- Job: front half of a lint brush's housing. It frames two rocking rollers, stops their swing and keeps hair in the chamber behind them.
- Datum: x from the centre plane, y backward from the head's seam, z up from the butt; mm.
- Rollers: axes x ±14.25, y -7, middle z 175.3. Drum radius 13.7, length 84; cloth radius 14.5. Hubs 7 across, shafts 5.
- End lugs, 1.8 high and 13 in radius, swing behind the plane y -7 and must land on it at both ends of 160°. Torque 0.22 N m.
- Only the smooth backs pass the outer sides, except for teeth of radius 14.5 at 38.9 to 41.4 from the middle.
- Rear shell: outline 230 x 69; locating lip 0.9 thick, 1.5 high. It has 2.5 holes at x 0, (y, z) = (5.3, 36), (11.1, 80), (-7, 127.5), (-7, 223.3).
- Hook hole: 9 at z 10.5.
- Quantity: 200,000 a year.

Two things settle this shell: where the lugs land, and how close it may come to the drums.

It is moulded in ABS with 2.2 mm walls. An 86.5 mm window bares the rollers, and its edge is rounded by 0.5 mm where it meets fabric. The lower end wall and an upper shelf end on the axis plane, so the lugs land flat. 220 N mm at a lever of 8.3 mm gives 26 N on 28 mm², about 0.9 MPa. Open half-round bearings need no slides.

A lip on each side stands 0.48 mm from the smooth drum, so bearing play cannot make it rub. Its ends are cut back 0.8 mm further to pass the teeth.

Four 4.8 mm bosses have 1.75 mm pilot holes, 10 mm deep, for 2.2 mm tapping screws. A rebate takes the rear shell's lip with 0.2 mm of play.

The model, in CadQuery:

```python
"""Front shell."""

import cadquery as cq
from math import cos, radians, sin, tan

LENGTH = 230
HEAD_HALF, HEAD_FRONT, HEAD_BACK = 34.5, -19.5, 27  # from the head's seam
HEAD_Z = (128, 222.5)  # its straight part
FRONT_FULLNESS = 2.15  # 2 is an ellipse
EDGE_R, SHOULDER_ARC, CROWN_ARC, BUTT_ARC = 6, 76, 80, 82
HANDLE = [(6.5, 14, -6.5, 18, 2.5, 0), (18, 14.7, -7.2, 19.8, 2.5, 0), (34, 15.3, -6.9, 22.8, 2.5, 0), (51, 15.5, -5.7, 25.5, 2.5, 0),
          (71, 15, -3, 27.2, 2.5, 0), (91, 14.2, 1.5, 27.7, 2.5, 0), (102, 13.5, 4.2, 27.6, 2.5, 0), (109, 13.3, 4.8, 27.4, 2.5, 0)]
NECK = [(113.8, 14, 3.8, 27.2, 2.4, 17), (117.6, 15.8, 1.2, 27.1, 2.2, 38), (120.2, 19, -2.5, HEAD_BACK, 2, 66)]
SEAM_Y, SEAM_Z = (7.3, 15.3), (12, 116)  # along the handle the seam rises in an S from butt to neck
SEAM_STEP = (19, 30)  # between these x it crosses the shoulder to the head's level
GROOVE = 0.4  # the seam shows as a fine square groove
WINDOW_Z, WINDOW_L, WINDOW_Y, WINDOW_R, WINDOW_EDGE = 176.25, 86.5, -7.5, 1, 0.5
HANG_D, HANG_Z, HANG_SINK = 9, 10.5, (-5.2, 16.9)
PIVOT_X, PIVOT_Y = 14.25, -7  # the rollers' axes
WALL, END_WALL_T, RIB_T, HANG_WALL = 2.2, 1.6, 1.2, 1.3
DRAFT, RIB_DRAFT = 1, 0.6
LIP_T, LIP_H, LIP_PLAY = 0.9, 1.5, 0.2
THROAT_HALF, THROAT_L = 30.6, 2  # the window's opening behind its edge
BOSS_D = 4.8
PILOT_D = 1.75
PILOT_L = 10
SCREWS = [(5.3, 36), (11.1, 80), (PIVOT_Y, 127.5), (PIVOT_Y, 223.3)]  # y and z where the bosses meet
ROLLER_Z, ROLLER_L, RIM_R, RIM_EDGE, PILE_R = 175.3, 84, 13.7, 0.6, 14.5  # the piles overlap by 0.5, or 0.3 with the bearings' play taken up
TREAD_W = 2.5
HUB_D = 7  # it shows in the gap above each roller
SHAFT_D, SHAFT_L, BEARING_PLAY, END_PLAY = 5, 4.5, 0.2, 0.3
LUG_H = 1.8
LUG_PLAY = 0.5
SHELF_T = 2
WIPER_PLAY = 0.4  # the roller runs free of the lip, wherever it lies in its bearings
WIPER_X = PIVOT_X + RIM_R + WIPER_PLAY  # a lip behind the axis closes on each roller's smooth back
NOTCH_X = PIVOT_X + PILE_R + WIPER_PLAY  # its ends stand back for the treads
TREAD_Z = ROLLER_L / 2 - RIM_EDGE - TREAD_W / 2
CHAMBER_L = ROLLER_L + 2 * (LUG_H + LUG_PLAY)
ENDS = (-1, 1)


def across(y, z=0, x=0):
    """A workplane square to the moulds' pull, with x and z as its axes; it extrudes toward the front."""
    return cq.Workplane("XZ", origin=(x, y, z))


def flared(width, height):
    """Corners of an opening that is so wide at its foot and has draft on both sides."""
    top = width / 2 + height * tan(radians(DRAFT))
    return [(-width / 2, 0), (width / 2, 0), (top, height), (-top, height)]


def seam_y(x, z):
    """Where the two shells meet."""
    rise = min(max((z - SEAM_Z[0]) / (SEAM_Z[1] - SEAM_Z[0]), 0), 1)
    step = min(max((SEAM_STEP[1] - x) / (SEAM_STEP[1] - SEAM_STEP[0]), 0), 1)
    return step * (SEAM_Y[0] + (SEAM_Y[1] - SEAM_Y[0]) * sin(radians(90 * rise)) ** 2) if z < HEAD_Z[0] else 0


def section(row, inset=0, size=1):
    """One section of the housing, so far under the skin: two half ovals, widest at the seam."""
    z, half, front, back, fullness, lean = row
    side = inset * cos(radians(lean))
    half, front, mid = half - side, front + side, seam_y(half - side, z)
    back -= inset if HANDLE[0][0] <= z <= HEAD_Z[1] else side
    points, step = [], 18
    for angle in range(90, 271, step):
        c, s = cos(radians(angle)), sin(radians(angle))
        n, depth = (fullness, back - mid) if s > 0 else (FRONT_FULLNESS, mid - front)
        r = size * (abs(c) ** n + abs(s) ** n) ** (-1 / n)
        points.append(cq.Vector(half * r * c, mid + depth * r * s, z + inset * sin(radians(lean))))
    pace = size * half * radians(step)
    tangents = [cq.Vector(-pace, 0, 0), cq.Vector(pace, 0, 0)]
    left = cq.Edge.makeSpline(points, tangents, parameters=list(range(len(points))), scale=False)
    return cq.Wire.assembleEdges([left, left.mirror("YZ")])


def round_edge(row, arc, keep_back=False):
    """Sections of a round edge that leaves this row, downward for a positive arc."""
    z, half, front, back, fullness, _ = row
    leans = [arc * k / 4 for k in range(5)]
    steps = [(lean, EDGE_R * sin(radians(lean)), EDGE_R * (1 - cos(radians(lean)))) for lean in leans]
    return [(z - drop, half - draw, front + draw, back if keep_back else back - draw, fullness, lean) for lean, drop, draw in steps]


def head_row(z):
    return z, HEAD_HALF, HEAD_FRONT, HEAD_BACK, 2, 0


def housing(inset=0):
    """The solid form of head and handle, so far under the skin."""
    butt, top = round_edge(HANDLE[0], BUTT_ARC), round_edge(head_row(HEAD_Z[1]), -CROWN_ARC)
    shoulder = round_edge(head_row(HEAD_Z[0]), SHOULDER_ARC, keep_back=True)
    form = cq.Workplane("XY")
    for rows in (butt, HANDLE, [HANDLE[-1], *NECK], [NECK[-1], shoulder[-1]], shoulder, [shoulder[0], top[0]], top):
        form = form.union(cq.Solid.makeLoft([section(row, inset) for row in rows]))
    for rim, z in ((butt[-1], 0), (top[-1], LENGTH)):  # a low crown gives each end its draft
        crown = [section((z + (rim[0] - z) * size**2, *rim[1:]), inset, size) for size in (0.55, 0.06)]
        form = form.union(cq.Solid.makeLoft([section(rim, inset), *crown]))
    return form


def ahead(shift=0):
    """All that lies in front of the seam, moved back by shift."""
    (butt, neck), (inner, outer), top = SEAM_Y, SEAM_STEP, HEAD_Z[0] - 2
    zone = (
        cq.Workplane("YZ", origin=(-40, 0, 0))
        .moveTo(butt, -40)
        .lineTo(butt, SEAM_Z[0])
        .tangentArcPoint((sum(SEAM_Y) / 2, sum(SEAM_Z) / 2), relative=False)
        .tangentArcPoint((neck, SEAM_Z[1]), relative=False)
        .lineTo(neck, top)
        .lineTo(-1, top + 1)
        .lineTo(-1, -40)
        .close()
        .extrude(80)
    )
    step = (
        cq.Workplane("XY", origin=(0, 0, -40))
        .polyline([(-outer, 0), (outer, 0), (2 * inner - outer, 2 * neck), (outer - 2 * inner, 2 * neck)])
        .close()
        .extrude(LENGTH)
    )
    front = cq.Workplane("XY", origin=(0, -35, LENGTH / 2)).box(160, 70, LENGTH + 80)
    return zone.intersect(step).union(front).translate((0, shift, 0))


def hanging_hole(wall=0):
    """It widens from the lip toward both faces."""
    y, radius = SEAM_Y[0] - LIP_H - LIP_PLAY / 2, HANG_D / 2 + wall
    front = across(y, HANG_Z).circle(radius).extrude(20, taper=-DRAFT)
    back = across(y, HANG_Z).circle(radius).extrude(-20, taper=-DRAFT)
    return front.union(back)


def pierced_housing():
    """What both shells are cut from."""
    form = housing().cut(hanging_hole())
    for y, way in zip(HANG_SINK, (1, -1)):  # both mouths are eased
        form = form.cut(across(y, HANG_Z).circle(HANG_D / 2).extrude(3 * way, taper=-30))
    return form


def window():
    plane = cq.Plane(origin=(-40, WINDOW_Y, WINDOW_Z), xDir=(0, 0, 1), normal=(1, 0, 0))
    return cq.Workplane(plane).polyline(flared(WINDOW_L, 20)).close().extrude(80)


def throat():
    """From the window down to the wiper lips, and from its floor up to the shelf."""
    floor, shelf = WINDOW_Z - WINDOW_L / 2, ROLLER_Z + ROLLER_L / 2 + END_PLAY
    plane = cq.Plane(origin=(-THROAT_HALF, WINDOW_Y + THROAT_L, (floor + shelf) / 2), xDir=(0, 0, 1), normal=(1, 0, 0))
    corners = flared(shelf - floor - 2 * THROAT_L * tan(radians(DRAFT)), 2 * THROAT_L)
    return cq.Workplane(plane).polyline(corners).close().extrude(2 * THROAT_HALF)


def bearings():
    bores = (
        cq.Workplane("XY", origin=(0, PIVOT_Y, ROLLER_Z))
        .pushPoints([(-PIVOT_X, 0), (PIVOT_X, 0)])
        .cylinder(ROLLER_L + 2 * (SHAFT_L + END_PLAY), (SHAFT_D + BEARING_PLAY) / 2)
    )
    hub_r = (HUB_D + BEARING_PLAY) / 2
    for x in (-PIVOT_X, PIVOT_X):
        bores = bores.union(
            cq.Workplane("XY", origin=(x, PIVOT_Y, ROLLER_Z - CHAMBER_L / 2))
            .moveTo(-hub_r, 0)
            .threePointArc((0, -hub_r), (hub_r, 0))
            .close()
            .extrude(CHAMBER_L)
        )
    return bores


room = housing(WALL).cut(  # end walls; the window trims their inner faces
    across(PIVOT_Y, WINDOW_Z)
    .pushPoints([(0, end * (WINDOW_L + END_WALL_T - 1) / 2) for end in ENDS])
    .rect(80, END_WALL_T + 1)
    .extrude(20, taper=-DRAFT)
)
for edge_x, length in ((NOTCH_X, CHAMBER_L - 2 * LIP_PLAY), (WIPER_X, 2 * (TREAD_Z - 2 * END_PLAY) - TREAD_W)):  # wiper lips
    room = room.cut(
        across(WINDOW_Y + THROAT_L + RIB_T, ROLLER_Z)
        .pushPoints([(end * HEAD_HALF, 0) for end in ENDS])
        .rect(2 * (HEAD_HALF - edge_x), length)
        .extrude(2 * THROAT_L)
    )
for y, z in SCREWS:  # screw bosses
    room = room.cut(across(y, z).circle(BOSS_D / 2).extrude(12, taper=-RIB_DRAFT))
room = room.cut(hanging_hole(HANG_WALL))

shell = (
    pierced_housing()
    .cut(window())  # with round corners and an eased edge
    .edges("|X")
    .edges(cq.selectors.BoxSelector((-1, WINDOW_Y - 1, 0), (1, WINDOW_Y + 1, LENGTH)))
    .fillet(WINDOW_R)
)
shell = (
    shell.edges("not |X")
    .filter(lambda edge: abs(edge.Center().z - WINDOW_Z) < WINDOW_L / 2 + WINDOW_EDGE and edge.Center().y < PIVOT_Y)
    .fillet(WINDOW_EDGE)
)
shell = (
    shell.intersect(ahead())
    .cut(housing(WALL - LIP_T - LIP_PLAY).cut(ahead(-LIP_H - LIP_PLAY)))  # rebate for the lip
    .cut(ahead(1).cut(ahead(-GROOVE)).cut(housing(GROOVE)))  # the seam's groove
    .cut(room)
    .cut(throat())
)
shelf = (  # a shelf stops the upper lugs and sets the end play
    cq.Workplane("XY", origin=(0, PIVOT_Y - SHELF_T / 2, ROLLER_Z + ROLLER_L / 2 + END_PLAY))
    .box(NOTCH_X + THROAT_HALF, SHELF_T, LUG_H + LUG_PLAY, centered=(True, True, False))
)
shell = shell.union(shelf).cut(bearings())
for y, z in SCREWS:  # pilot holes
    shell = shell.cut(across(y, z).circle(PILOT_D / 2).extrude(PILOT_L, taper=RIB_DRAFT))

result = shell
```
